- Seals a flat lid under the hollow foot of an outdoor positioner against water jets, IP66, from -35 to +65 °C.
- Datum: the foot's centre, X and Y square to its sides.
- The lid is 139 mm square, its corners cut by 10 mm and rounded at 12 mm.
- The lid faces a flat seat round a square opening 128.7 mm across, its corners cut by 4.5 mm.
- Twelve round lands stand 1.3 mm off the seat, at X = ±63.5 with Y = 0 and ±46, and at Y = ±63.5 with X = 0 and ±46. They are 6 mm across at the tip and 6.4 at the root. The lid is clamped hard on them.
- The seat reaches 4.7 mm round each land's centre.
- The lid is opened for repairs.
- 2,000 a year.

The lands fix the closed gap at 1.3 mm, however hard the screws are tightened. A closed-cell EPDM foam sheet of 2 mm is then squeezed by 35%, and follows an unmilled cast seat.

The outline matches the lid. The inside is cut to 112 mm, which makes a ring 13.5 mm wide. It could not simply end at the opening's edge: the lands' holes reach in to 60.2 mm from the centre and would break out. As it is, 2.7 mm of foam runs outside each hole and 4.2 mm inside, so the ring stays in one piece when handled. Only 1.4 mm of the foam inside each hole lies on the seat, which ends 4.7 mm from the land's centre. This is the seal's narrowest place, and it has to stop any water that creeps in past a lid screw.

The holes are 6.6 mm, which clears the lands' roots by 0.1 mm all round, so no foam is trapped under the lid's metal contact. A steel-rule die cuts outline, opening and holes in one stroke.

The part in FreeCAD (millimetres):

```python
"""Lid gasket."""

import FreeCAD as App
import Part
from FreeCAD import Vector

GASKET_T = 2
LAND, LAND_PLAY = 2, 0.6  # on diameter: the cast land that the lid is clamped on, over its M4 screw; the gasket's hole, over the land
LID = 139
LID_CORNER = 10
LID_ROW, LID_PITCH = 63.5, 46
LID_SCREWS = [p for a in (-LID_ROW, LID_ROW) for b in (-LID_PITCH, 0, LID_PITCH) for p in ((a, b), (b, a))]


def octagon(size, corner):
    h = size / 2
    k = h - corner
    points = [(h, -k), (h, k), (k, h), (-k, h), (-h, k), (-h, -k), (-k, -h), (k, -h)]
    wire = Part.makePolygon([Vector(x, y, 0) for x, y in points + points[:1]])
    return Part.Face(wire).extrude(Vector(0, 0, GASKET_T))


def lid_outline():
    plate = octagon(LID, LID_CORNER)
    upright = [e for e in plate.Edges if abs(e.CenterOfMass.z - GASKET_T / 2) < 1e-6]
    return plate.makeFillet(12, upright)


d = 4 + LAND + LAND_PLAY
holes = [Part.makeCylinder(d / 2, GASKET_T, Vector(x, y, 0)) for x, y in LID_SCREWS]

result = lid_outline().cut(octagon(LID - 27, 7)).cut(holes)
Part.show(result)
```
